Behind a motor brake, this part holds the gears of a turn counter at their centres round the motor shaft, in a cover 37 mm wide inside. From the shaft axis and the brake's rear face, the brake has a 12 mm bore and M2 threads on a 13 mm radius at 47°, 160° and 265°; the shaft's gear, 11 mm over its teeth with an 8 mm hub reaching into that bore, drives gears of 10.5, 9.5 and 11.5 mm at (7.51, -6.30), (10.90, 2.09) and (0, 10.30), the second by way of the first, all 2.8 mm thick with 0.4 mm of end play, the driven ones on 3 mm stubs 2 mm long. A 33.1 mm steel disc, 1.5 mm thick, and a 1 mm lid lie over the gears under the same M2 screws; loads are slight, it runs at 0 to 40 °C, and we need 3,000 a year.

Gear centres must hold through damp and warmth, so the case is moulded in glass-filled PBT, which takes up little water.

The largest driven gear reaches 16.05 mm from the axis. With about 0.5 mm of clearance and a wall of 1.2 to 1.4 mm the case comes to 36 mm, which fits the cover with 0.5 mm each side.

An 11.9 mm pilot, 1.2 mm long, enters the brake's bore and centres the case on the shaft. Its 9 mm hole clears the gear hub by 0.5 mm.

The floor is 2 mm thick and has 3.2 mm holes as bearings for the stubs. Three posts rise 3.2 mm from it: 2.8 mm of gear and 0.4 mm of end play. The steel disc rests on them, so the M2 screws clamp the stack and never the gears. The outside of the wall and the posts have 1° of draft, the inside of the wall 1.35°.

CAD program (FreeCAD, mm):

```python
"""Encoder case."""

from math import cos, radians, sin, tan
import FreeCAD as App
import Part
from FreeCAD import Vector

BRAKE_BORE = 12
MODULE, GEAR_W, GEAR_PLAY = 0.5, 2.8, 0.2
TEETH = {1: 20, 2: 19, 3: 17, 4: 21}  # their angles repeat after 19 x 17 x 21 turns
CASE_D, CASE_WALL, CASE_FLOOR, CASE_PILOT_D, CASE_PILOT_L, CASE_HOLE_D = 36, 1.3, 2, BRAKE_BORE - 0.1, 1.2, 9
SHIELD_T = 1.5
LID_T = 1
POST_D = 4.6
SHIELD_Z = CASE_FLOOR + GEAR_W + 2 * GEAR_PLAY
LID_Z = SHIELD_Z + SHIELD_T
CASE_L = LID_Z + LID_T
STUB_D = 3
JOURNAL_PLAY = 0.2
ENCODER_SCREWS = [(13 * cos(radians(a)), 13 * sin(radians(a))) for a in (47, 160, 265)]


def lean(length, angle):
    return length * tan(radians(angle))


def half_section(*points):
    """The (radius, z) outline of a round piece."""
    corners = [Vector(x, 0, z) for x, z in points]
    return Part.Face(Part.makePolygon(corners + corners[:1]))


def centres(a, b):
    return MODULE * (TEETH[a] + TEETH[b]) / 2 + 0.05


def stepped(start, distance, angle):
    return start[0] + distance * cos(radians(angle)), start[1] + distance * sin(radians(angle))


GEAR_TRAIN = {2: (1, -40), 3: (2, 68), 4: (1, 90)}  # the gear that drives it, and the direction from there
GEAR_AT = {1: (0, 0)}
for gear, (driver, way) in GEAR_TRAIN.items():
    GEAR_AT[gear] = stepped(GEAR_AT[driver], centres(gear, driver), way)
IDLERS = [GEAR_AT[gear] for gear in GEAR_TRAIN]

r = CASE_D / 2
case = half_section((CASE_HOLE_D / 2, -CASE_PILOT_L), (CASE_PILOT_D / 2, -CASE_PILOT_L), (CASE_PILOT_D / 2, 0), (r, 0), (r - lean(CASE_L, 1), CASE_L),
                    (r - CASE_WALL, CASE_L), (r - CASE_WALL - lean(CASE_L, 1), CASE_FLOOR), (CASE_HOLE_D / 2 + 0.06, CASE_FLOOR))
case = case.revolve(Vector(0, 0, 0), Vector(0, 0, 1), 360)

post_r, post_l = POST_D / 2 - 0.1, SHIELD_Z - CASE_FLOOR
posts = [Part.makeCone(post_r, post_r - lean(post_l, 1), post_l, Vector(x, y, CASE_FLOOR)) for x, y in ENCODER_SCREWS]
case = case.multiFuse(posts).removeSplitter()

holes = [(x, y, 1.1) for x, y in ENCODER_SCREWS]
holes += [(x, y, (STUB_D + JOURNAL_PLAY) / 2) for x, y in IDLERS]
for x, y, hole_r in holes:
    case = case.cut(Part.makeCylinder(hole_r, CASE_L + CASE_PILOT_L, Vector(x, y, -CASE_PILOT_L)))

result = case
Part.show(result)
```
